Two people push a 340 kg oil-filled cabinet over a concrete floor on four iron wheels, and each pair of wheels needs an axle under the tank, 400 a year in all. The tank is 320 mm wide with its flat underside 65 mm above the floor; the wheels are 110 mm in diameter and 26 mm wide with a greased 16 mm bore, run beside the tank with their inner faces 164 mm from its middle, and are each kept on by a 3 mm washer and a 4 mm split pin. On an uneven floor two wheels may carry everything, 340 × 9.81 / 2 = 1,670 N each, taken as 1,900 N because the weight lies toward the front, and nothing may reach more than 260 mm from the middle.

With 110 mm wheels the axis is 55 mm above the floor, 10 mm below the tank. A 20 mm bar therefore just touches the underside and can be welded straight to it, without brackets. It is bright S235 bar, 404 mm long, and only the two ends are turned.

Each journal is 15.9 mm in diameter, 0.1 mm less than the wheel's bore. The step up to 20 mm, 164 mm from the middle, is the shoulder that keeps the wheel 4 mm off the tank wall.

The journal is weakest at that shoulder. With the wheel's middle at most 13.5 mm away, it sees 1,900 × 13.5 / (π × 15.9³ / 32) = 65 MPa, under a third of the yield.

The 4 mm cross holes are 195.5 mm from the middle. Wheel, washer and half the pin take up 31 mm from the shoulder, which leaves the wheel 0.5 mm of end play. Another 4.5 mm of steel lies outside each hole, and the ends are chamfered 1 mm.

The model, in CadQuery:

```python
"""Axle, drawn about its middle; z runs along it, which is across the tank."""

import cadquery as cq

WASHER = {8: (8.4, 16, 1.6), 16: (17, 30, 3)}
WHEEL_W = 26
WHEEL_X = 164
AXLE_D, WHEEL_BORE, AXLE_END, WHEEL_FLOAT, SPLIT_PIN_D = 20, 16, 202, 0.5, 4

SPLIT_PIN_X = WHEEL_X + WHEEL_W + WHEEL_FLOAT + WASHER[16][2] + SPLIT_PIN_D / 2

journal = (WHEEL_BORE - 0.1) / 2
half = [(AXLE_D / 2, WHEEL_X), (journal, WHEEL_X), (journal, AXLE_END - 1), (journal - 1, AXLE_END), (0, AXLE_END)]
axle = (
    cq.Workplane("XZ")
    .polyline(half + [(r, -z) for r, z in half[::-1]])
    .close()
    .revolve(360, (0, 0), (0, 1))
)
split_pin_holes = (
    cq.Workplane("YZ")
    .pushPoints([(0, -SPLIT_PIN_X), (0, SPLIT_PIN_X)])
    .circle(SPLIT_PIN_D / 2)
    .extrude(AXLE_D, both=True)
)

result = axle.cut(split_pin_holes)
```
